Job: press a robot's drive belt round its pulley. The roller runs on the belt's smooth back and must also keep the belt on track.

The belt is 32 mm wide, with high-flex steel cords that may not be bent backward round less than 40 mm. At worst it is pulled with 2,350 N and wraps the roller by 113 degrees, which makes 3.9 kN on the roller.

The roller turns on a fixed 12 mm pin with two sealed 6201 bearings (12 x 32 x 10). Between the pin's shoulder and its circlip there are 36 mm, and both touch only the inner rings. Those slide onto the pin, so the outer rings must sit tight. A second, equal roller stands 48 mm away, centre to centre.

1,600 a year, in dusty shop air.

The belt sets the diameter: 40 mm is the least that its cords allow, and a larger roller would come closer to its neighbour. The pin sets the length at 36 mm.

A small flange at each end, 42 mm across and 1.5 mm wide, leaves a 33 mm track for the 32 mm belt. The two rollers' flanges stay 6 mm apart.

The part is turned from aluminium bar. Each end has a bearing seat 10 mm deep, bored 0.02 mm under the bearing's 32 mm, because the outer ring turns with the roller and would creep in a loose seat. The bore between them is 29 mm, which gives each bearing a shoulder. Under the belt 4 mm of wall remains over the bearings.

Each bearing carries half the load, about 2 kN. The second seat is cut with the roller held in soft jaws, so that both run true.

The model, in CadQuery:

```python
"""Idler."""

import cadquery as cq

IDLER_D = 40
IDLER_L = 36
IDLER_FLANGE = 42
IDLER_BEARING = (12, 32, 10)
IDLER_PRESS = 0.02


def turned(profile):
    """A profile of (diameter, z) revolved about z."""
    return (
        cq.Workplane("XZ")
        .polyline([(d / 2, z) for d, z in profile])
        .close()
        .revolve(360, (0, 0, 0), (0, 1, 0))
    )


def idler_profile():
    end, seat_d, wide = IDLER_L / 2, IDLER_BEARING[1] - IDLER_PRESS, IDLER_BEARING[2]
    half = [
        (seat_d - 3, end - wide),
        (seat_d, end - wide),
        (seat_d, end - 0.5),
        (seat_d + 1, end),
        (IDLER_FLANGE, end),
        (IDLER_FLANGE, end - 1.5),
        (IDLER_D, end - 1.5),
    ]
    return half + [(d, -z) for d, z in half[::-1]]


result = turned(idler_profile())
```
